Design the last length of the seat that carries a guide rail and a gear rack on a machine track. 60 a year.

Datum: the rail's centre line, and the joint with the previous seat length.

- Length: 1,835 mm, from that joint to the track's end post.
- Beam below: its top reaches from 45 mm outboard to 75 mm inboard.
- Rail: 45 mm wide, M12 screws every 105 mm, the first at 52.5 mm.
- Rack: 29 x 29 mm, back 95 mm inboard, teeth facing inboard. Thirteen M8 screws 104 mm inboard, every 127.23 mm from 51.3 mm on, as the rack ends at 1,642 mm; 8 mm spring pins at 114.9 and 1,132.8 mm.
- Both feet lie in one plane, 20 mm above the beam, level with the opposite rail.
- Cover brackets: M6 in the outer edge at 46, 74, 946 and 974 mm.
- Loads: 49 kN down over three guide blocks 300 mm apart; 15.3 kN along the rack, with 5.6 kN pushing it towards the rail.
- Rail and rack must stay parallel, or the gear mesh changes along the track.
- Our mill cuts 2 m in one clamping.

Parallelism decides this piece. Rail and rack each need an edge to lie against, and both edges should come from one set-up.

I saw it from S235 flat bar, 170 mm wide, weld it to the beam 25 mm thick, and mill it afterwards, so that welding distortion is cut away. The rail's and the rack's strips come down to 20 mm. Between them a land 72.5 mm wide keeps its 25 mm. One flank locates the rail; the other backs the rack and takes the 5.6 kN.

The rack lies beyond the beam, so the seat overhangs it by 50 mm. The tooth forces act parallel to the plate, which suits an overhang.

Four 9 mm holes through the land, 85 mm inboard and clear of the beam, take clamping screws that hold the overhang down during milling. The M12 and M8 threads use the whole 20 mm.

The model, in CadQuery:

```python
"""Far rack seat.

x runs outboard from the rail's centre line, z up from the beam's top. y runs from the track's near end: the joint with the previous length lies at y = 3540."""

import math
import cadquery as cq

SEAT = 20
WELD_STOCK = 5
PITCH = {4: 0.7, 5: 0.8, 6: 1, 8: 1.25, 10: 1.5, 12: 1.75, 16: 2, 18: 1, 20: 2.5, 24: 2}  # M18 and M24 are fine threads
CLEAR = {4: 4.5, 5: 5.5, 6: 6.6, 8: 9, 10: 11, 12: 13.5, 16: 17.5, 20: 22}
GUIDE_45 = dict(rail=(45, 38), pitch=105, screw=12, sunk=17, block=(120, 171, 60), flange=15, bolts=(100, 80), bolt=12)
MODULE = 3
TOOTH = math.pi * MODULE
RACK, RACK_HOLE, RACK_PITCH = 29, 9, 13.5 * TOOTH
RACK_LINE = RACK - MODULE
TRACK_L, BAY, BAYS = 5400, 900, 6
BEAM_W = 120
TRACK_HALF = 500
BEAM_IN = TRACK_HALF - BEAM_W
RACK_SEAT_W = 170
SEAT_CLAMPS = 4
SEAT_JOINT = 1860
RAIL_X, RAIL_L, LONG_RAIL_L = 455, 2205, 3045  # one of each on a side, turned about so that the joints are staggered
RAIL_Y = (TRACK_L - RAIL_L - LONG_RAIL_L) / 2
POST_T = 25
BRACKET_PITCH = 28
DRIVE_X = 262
DRIVE_Y = 262
PINION_TEETH = 48
PINION_R = MODULE * PINION_TEETH / 2
RACK_TEETH = 5 * 108
RACK_BACK, RACK_Y = DRIVE_X + PINION_R + RACK_LINE, DRIVE_Y - 18 * TOOTH


def panel(u0, u1, v0, v1, height):
    return cq.Workplane("XY").moveTo((u0 + u1) / 2, (v0 + v1) / 2).rect(u1 - u0, v1 - v0).extrude(height)


def tap_drill(x, screw, depth):
    """A tapped hole running inboard from x, with the deeper pilot and its drill point."""
    pilot = round(screw - PITCH[screw] + 0.01, 1)
    bottom = x - depth - 3 * PITCH[screw]
    tip = pilot / 2 / math.tan(math.radians(59))
    return (
        cq.Workplane("XY")
        .polyline([
            (x, 0),
            (x, screw / 2),
            (x - depth, screw / 2),
            (x - depth, pilot / 2),
            (bottom, pilot / 2),
            (bottom - tip, 0),
        ])
        .close()
        .revolve(360, (0, 0, 0), (1, 0, 0))
    )


def rail_holes(guide, length):
    count = math.ceil(length / guide["pitch"])
    return [length / 2 + guide["pitch"] * (k - (count - 1) / 2) for k in range(count)]


def rack_holes(teeth):
    return [RACK_PITCH * (k + 0.5) for k in range(round(teeth * TOOTH / RACK_PITCH - 0.2))]


JOINTS_Y = [BAY * k for k in range(1, BAYS)]
SEAT_ENDS = (POST_T, SEAT_JOINT, TRACK_L - SEAT_JOINT, TRACK_L - POST_T)
RAIL_SCREW_Y = [RAIL_Y + y for y in rail_holes(GUIDE_45, RAIL_L + LONG_RAIL_L)]
RACK_SCREWS = [(RACK_BACK - RACK_HOLE, RACK_Y + y) for y in rack_holes(RACK_TEETH)]
RACK_PIN_Y = [RACK_PITCH * k for k in range(4, len(RACK_SCREWS), 8)]
RACK_PINS = [(RACK_BACK - RACK_HOLE, RACK_Y + y) for y in RACK_PIN_Y]
BRACKET_SCREW_Y = [y + side * BRACKET_PITCH / 2 for y in JOINTS_Y for side in (-1, 1)]


def on_length(k, row):
    return [y for y in row if SEAT_ENDS[k] < y < SEAT_ENDS[k + 1]]


def track_seat(k, width, land):
    """Length k of a seat, with its origin under the rail. The land reaches from the rail's inner flank to this far inboard."""
    edge, flank, ends = TRACK_HALF - RAIL_X, -GUIDE_45["rail"][0] / 2, SEAT_ENDS[k:k + 2]
    seat = (
        panel(edge - width, edge, *ends, SEAT)
        .union(panel(-land, flank, *ends, SEAT + WELD_STOCK))
        .pushPoints([(0, y) for y in on_length(k, RAIL_SCREW_Y)])
        .circle(12 / 2)
        .cutThruAll()
    )
    drill = tap_drill(edge, 6, 14)
    for y in on_length(k, BRACKET_SCREW_Y):
        seat = seat.cut(drill.translate((0, y, SEAT / 2)))
    return seat


def seat_clamps(k):
    """Holes in the land, clear of the beam, that hold a rack seat down while it is milled."""
    start, end = SEAT_ENDS[k:k + 2]
    return [((RACK_BACK + BEAM_IN) / 2 - RAIL_X, round(start + (n + 0.5) * (end - start) / SEAT_CLAMPS)) for n in range(SEAT_CLAMPS)]


k = 2

result = (
    track_seat(k, RACK_SEAT_W, RAIL_X - RACK_BACK)
    .pushPoints([(x - RAIL_X, y) for x, y in RACK_SCREWS + RACK_PINS if on_length(k, [y])])
    .circle(8 / 2)
    .cutThruAll()
    .pushPoints(seat_clamps(k))
    .circle(CLEAR[8] / 2)
    .cutThruAll()
)
```
